- Two of these stand on an instrument's deck. Each holds the lower end of an upright guide shaft, and its top is the lower stop for the head that slides on the shafts.
- Datum: deck surface and shaft axis.
- Shaft: 16 mm h6, lower end 22 mm above the deck, with an M6 thread 16 mm deep in that end.
- The deck is 10 mm thick and has a 6.6 mm hole on the axis, reached from below.
- The head must stop with its underside 60 mm above the deck. It has a 20 mm hole round the shaft, and four screw heads, 7 mm across, hang below it at 24 mm from the axis.
- The head's bushes set the distance between the shafts, so the foot must be able to shift slightly before it is tightened.
- Load: a head of under 10 kg may come to rest on one foot.
- 400 a year.

Everything here is round about one axis, so the foot is turned from 40 mm aluminium bar. The stop height fixes its length at 60 mm.

The outside is 38 mm. The head's screw heads begin 24 - 3.5 = 20.5 mm from the axis, so a radius of 19 mm passes inside them with 1.5 mm to spare, and still leaves a broad ring to land on round the head's 20 mm hole. Even 100 N on that ring is only about 0.1 MPa.

The shaft sits 38 mm deep in a 16.02 mm bore, more than twice its diameter, which keeps it upright. The bore is cut in the same chucking as the outside, and masked when the foot is anodised. Below it, 22 mm of solid metal has a 6.6 mm hole for one M6 screw from under the deck. That screw draws shaft, foot and deck together, and its 0.3 mm of play all round lets the foot find its place first.

The model, in CadQuery:

```python
"""Shaft foot."""

import cadquery as cq

DECK_TOP = 180
HEAD_LOW = 250
LIFT_RANGE = (-10, 12)
SHAFT_D = 16
SHAFT_LOW = 202
CLEAR = {3: 3.4, 4: 4.5, 5: 5.5, 6: 6.6, 8: 8.4}

height = HEAD_LOW + LIFT_RANGE[0] - DECK_TOP
foot = (
    cq.Workplane("XY")
    .circle(19)
    .extrude(height)
    .edges("%CIRCLE")
    .chamfer(0.5)
    .faces(">Z")
    .workplane(origin=(0, 0, height))
    .cboreHole(CLEAR[6], SHAFT_D + 0.02, DECK_TOP + height - SHAFT_LOW)
)

result = foot
```
